Beside a kebab grill, a small housing on an arm holds the touch panel and the emergency stop. Design its front shell.

- Touch panel: body 89 x 115 mm and 30 mm deep, bezel 98 x 124 mm, drawn against the front from behind.
- Stop switch: 22 mm neck, 44 mm square bezel, 36 mm deep behind the front. It sits below the panel and is struck with the palm.
- The rear cover fits inside the shell, flush with its back: 110.7 mm wide, 192.7 mm high, of 2 mm sheet. It has three M4 nuts, 12 mm ahead of its rear face: two in its lower edge, 30 mm left and right of the middle, and one in its right edge, 33.5 mm above the lower.
- A drip hood has two cheeks that are fixed to the shell's sides, 114 mm apart inside.
- The cable comes in through the rear cover and needs room to bend.
- Greasy hands, steam, daily wiping.
- 150 a year.

The cheeks set the outside width at 114 mm, and the cover fits inside 111 mm. The difference is two walls of 1.5 mm, so the shell is folded from 1.5 mm stainless 304: a front with four sides and welded corners, open at the back. Laser and press brake make it without tooling.

At 196 mm high, the front takes both devices one above the other. The 90 x 116 mm window is centred 124 mm up, and the 22.3 mm hole for the stop 30 mm up. That leaves 10 mm between the two bezels. The stop also sits near the stiff lower edge, which helps when it is struck.

The window is 1 mm wider and higher than the panel's body. Cut to the body's own 89 x 115 mm, it would leave no play and the panel might not go in. The larger window gives 0.5 mm all round, and the bezel still overlaps the sheet by 4 mm on every side.

The sides are 76 mm deep. Between the 36 mm switch and the cover, 38 mm remains for the cable's bend. Three 4.5 mm holes, two below and one at the right, take the cover's screws, so the front stays free of them.

The part in build123d (millimetres):

```python
"""Screen box."""

import itertools
import math
from build123d import *

X, Y, Z = Vector(1, 0, 0), Vector(0, 1, 0), Vector(0, 0, 1)


def facing(way, xs, ys, zs):
    """Places on a grid, each with its z along way: the seats of screws, and the mouths of holes."""
    rows = [v if isinstance(v, (list, tuple, range)) else [v] for v in (xs, ys, zs)]
    return [Plane(p, Y if abs(way.X) > 0.9 else X, way).location for p in itertools.product(*rows)]


def pair(half, middle=0):
    return (middle - half, middle + half)


def point(place, x=0, y=0, z=0):
    return (place * Pos(x, y, z)).position


def heading(place, way=Z):
    return point(place, *way) - point(place)


HERE = Location()
CLEAR = {3: 3.4, 4: 4.5, 5: 5.5, 6: 6.6, 8: 9, 10: 11, 12: 13}
SEAM = 0.2  # gap at a folded corner: each is TIG welded tight and dressed, but drawn open
SCREEN_HALF, SCREEN_DEPTH, SCREEN_HEIGHT = 57, 76, 196
PANEL, STOP_BUTTON = facing(-Y, 0, 0, (124, 30))
SCREEN_SCREWS = facing(-Z, pair(30), SCREEN_DEPTH - 12, 0) + facing(X, SCREEN_HALF, SCREEN_DEPTH - 12, 35)
CUT = Mode.SUBTRACT


def lay(axis, level, outline):
    """An outline as points in space: square to the axis, at that level, its two numbers in the order x, y, z."""
    return [Vector(*p[: "xyz".index(axis)], level, *p["xyz".index(axis) : 2]) for p in outline]


def oblong(u0, u1, v0, v1, r=0):
    return [(u0, v0, r), (u1, v0, r), (u1, v1, r), (u0, v1, r)]


def plate(axis, start, end, outline, mode=Mode.ADD, place=HERE):
    """Extrudes an outline along an axis. A third number rounds that corner."""
    corners = lay(axis, start, outline)
    face = Face(Wire.make_polygon(corners))
    for corner, given in zip(corners, outline):
        if len(given) > 2 and given[2]:
            face = face.fillet_2d(given[2], [face.vertices().sort_by_distance(corner)[0]])
    extrude(place * face, end - start, dir=heading(place, {"x": X, "y": Y, "z": Z}[axis]), mode=mode)


def slab(width, height, start, end, r=0, mode=Mode.ADD, place=HERE):
    plate("z", start, end, oblong(*pair(width / 2), *pair(height / 2), r), mode, place)


def boss(places, d, start, end, mode=Mode.ADD):
    with Locations(*[p * Pos(0, 0, (start + end) / 2) for p in (places if isinstance(places, list) else [places])]):
        Cylinder(d / 2, abs(end - start), mode=mode)


def drill(places, d, depth, above=0):
    boss(places, d, above, -depth, CUT)


def sides(corners):
    return list(zip(corners, corners[1:] + corners[:1]))


def lip(a, b, way, inset=0, taper=0):
    """A flange that stands on the edge from a to b."""
    a, b = Vector(a), Vector(b)
    along = (b - a).normalized()
    return [a + along * inset, b - along * inset, b - along * (inset + taper) + way, a + along * (inset + taper) + way]


def pan(floor, way, inset, walls=(0, 1, 2, 3)):
    """A face with a flange on each of the sides named."""
    return [floor, *(lip(*sides(floor)[k], way, inset) for k in walls)]


def sheet(t, side, *faces):
    """Sheet metal on faces that are drawn to their mould lines. The metal lies on that side of the first face,
    and each later face is bent from the earlier one that it meets, at an inside radius of one thickness."""

    def normal(face):
        return sum((a.cross(b) for a, b in sides(face)), Vector()).normalized()

    def common(a, b, c, d):
        along = (b - a).normalized()
        low, high = sorted(((c - a).dot(along), (d - a).dot(along)))
        return max(low, 0), min(high, (b - a).length)

    def meeting(j):
        for i, face in enumerate(faces[:j]):
            for (m, (a, b)), (n, (c, d)) in itertools.product(enumerate(sides(face)), enumerate(sides(faces[j]))):
                along, (low, high) = (b - a).normalized(), common(a, b, c, d)
                if high - low > 1 and all((p - a).cross(along).length < 0.001 for p in (c, d)):
                    return i, m, n, along, (d - c).dot(along) > 0

    faces = [[Vector(p) for p in face] for face in faces]
    if normal(faces[0]).dot(side) < 0:
        faces[0].reverse()
    setbacks, bends, flats = [[0] * len(face) for face in faces], [], []
    for j in range(1, len(faces)):
        if meeting(j)[-1]:
            faces[j].reverse()
        i, m, n, along, _ = meeting(j)
        angle = math.atan2(normal(faces[j]).cross(normal(faces[i])).dot(along), normal(faces[j]).dot(normal(faces[i])))
        setbacks[i][m] = setbacks[j][n] = (2 * t if angle > 0 else t) * math.tan(abs(angle) / 2)
        bends.append((i, m, j, n, along, angle))
    for face, back in zip(faces, setbacks):
        ways = [(b - a).normalized() for a, b in sides(face)]
        flats.append([p + (ways[k] * back[k - 1] - ways[k - 1] * back[k]) / ways[k - 1].cross(ways[k]).dot(normal(face)) for k, p in enumerate(face)])
    solids = [Solid.extrude(Face(Wire.make_polygon(flat)), normal(face) * t) for flat, face in zip(flats, faces)]
    for i, m, j, n, along, angle in bends:
        up, (a, b) = normal(faces[i]) * t, sides(flats[i])[m]
        p, q = (a + along * s for s in common(a, b, *sides(flats[j])[n]))
        axis = Axis(p + up * 2, -along) if angle > 0 else Axis(p - up, along)
        solids.append(Solid.revolve(Face(Wire.make_polygon([p, q, q + up, p + up])), abs(math.degrees(angle)), axis))
    add(solids)


with BuildPart() as box:
    sheet(1.5, Y, *pan(lay("y", 0, oblong(*pair(SCREEN_HALF), 0, SCREEN_HEIGHT)), Y * SCREEN_DEPTH, 1.5 + SEAM))
    slab(90, 116, -2, 0, mode=CUT, place=PANEL)  # 0.5 mm of play round the panel's body
    drill(STOP_BUTTON, 22.3, 2)  # IEC 60947-5-1, 22 mm
    drill(SCREEN_SCREWS, CLEAR[4], 2)

result = box.part
```
